The roof of an air shower is a shallow box: a 1 mm floor sheet folded up at both ends, with loose covers on top. The two long sides are still open. This part closes one and keeps the floor sheet's edge straight.

Datum: mid-length of the side, on the floor sheet's upper face, at its outer edge.

- The folded-up ends stand 1498 mm apart inside. Their top lips, level with the cover's underside, reach inward until they are 1460 mm apart.
- The cover lies 138.2 mm up. Four M4 screws hold it, 11 mm in from the edge, at ±230 and ±690 mm along. They are driven from above, with no access to the inside.
- Nuts with 14.2 mm flanges stand on the floor sheet, centred 29 mm in.
- The outside is in view and is wiped with isopropanol.
- Yearly need: 600.

A channel closes the side and stiffens the edge in one piece. It is 1 mm stainless 304, laser-cut and folded, 138.2 mm high with two 20 mm flanges turned inward, so that only a plain face shows.

The lower flange lies on the floor sheet for welding. Its width is limited by the nuts, whose flanges begin 21.9 mm in; 20 mm clears them by 1.9.

The upper flange carries the cover. It has four 5.4 mm holes for self-clinching M4 nuts, because nobody can hold a loose nut inside.

The lengths differ on purpose. The face is 1497.8 mm long and fits between the ends with 0.1 mm at each. The upper flange is cut back to 1459.4 mm, so that it stops 0.3 mm short of the end lips and lies level with them. The cover then rests on one plane all round.

The part in build123d (millimetres):

```python
"""Roof fascia. A channel between the floor sheet's folded-up ends; its upper flange is cut back for their lips."""

from build123d import *

WIDTH = 1440
DEPTH = 1500
ROOF_H = 140
T = 1
COVER_T = 0.8
LIP = 20
SIDE_X = WIDTH / 2
END_Y = DEPTH / 2
BEAM_H = ROOF_H - COVER_T - T
CLINCH_HOLE = {3: 4.2, 4: 5.4, 5: 6.4, 6: 8.7}
COVER_SCREW_Y = (-690, -230, 230, 690)
FASCIA_SCREW_X = SIDE_X - 11


def folded(points, t, r=None):
    """Section of a folded or spun sheet. The points run along one face, the metal lies to their left; r is the inside radius."""
    face = [Vector(p) for p in points]
    ways = [(b - a).normalized() for a, b in zip(face, face[1:])]
    lefts = [Vector(-w.Y, w.X) for w in ways]
    back = [p + (a + b) * (t / (1 + a.dot(b))) for p, a, b in zip(face, lefts[:1] + lefts, lefts + lefts[-1:])]
    with BuildSketch() as section:
        Polygon(*face, *back[::-1], align=None)
        for k in range(1, len(face) - 1):
            outer, inner = (face[k], back[k]) if ways[k - 1].cross(ways[k]).Z > 0 else (back[k], face[k])
            fillet(section.vertices().sort_by_distance(inner)[0], r or t)
            fillet(section.vertices().sort_by_distance(outer)[0], (r or t) + t)
    return section.sketch


with BuildPart() as part:
    extrude(Plane.XZ * folded([(-LIP, 0), (0, 0), (0, 3 * T)], T), END_Y - 2 * T, both=True)
    with Locations((-T / 2, 0, BEAM_H / 2)):
        Box(T, DEPTH - 2 * T - 0.2, BEAM_H - 4 * T)
    extrude(Plane.XZ * folded([(0, BEAM_H - 3 * T), (0, BEAM_H), (-LIP, BEAM_H)], T), END_Y - LIP - 0.3, both=True)
    with Locations(*[(FASCIA_SCREW_X - SIDE_X, y, BEAM_H) for y in COVER_SCREW_Y]):
        Hole(CLINCH_HOLE[4] / 2, T)

result = part.part
```
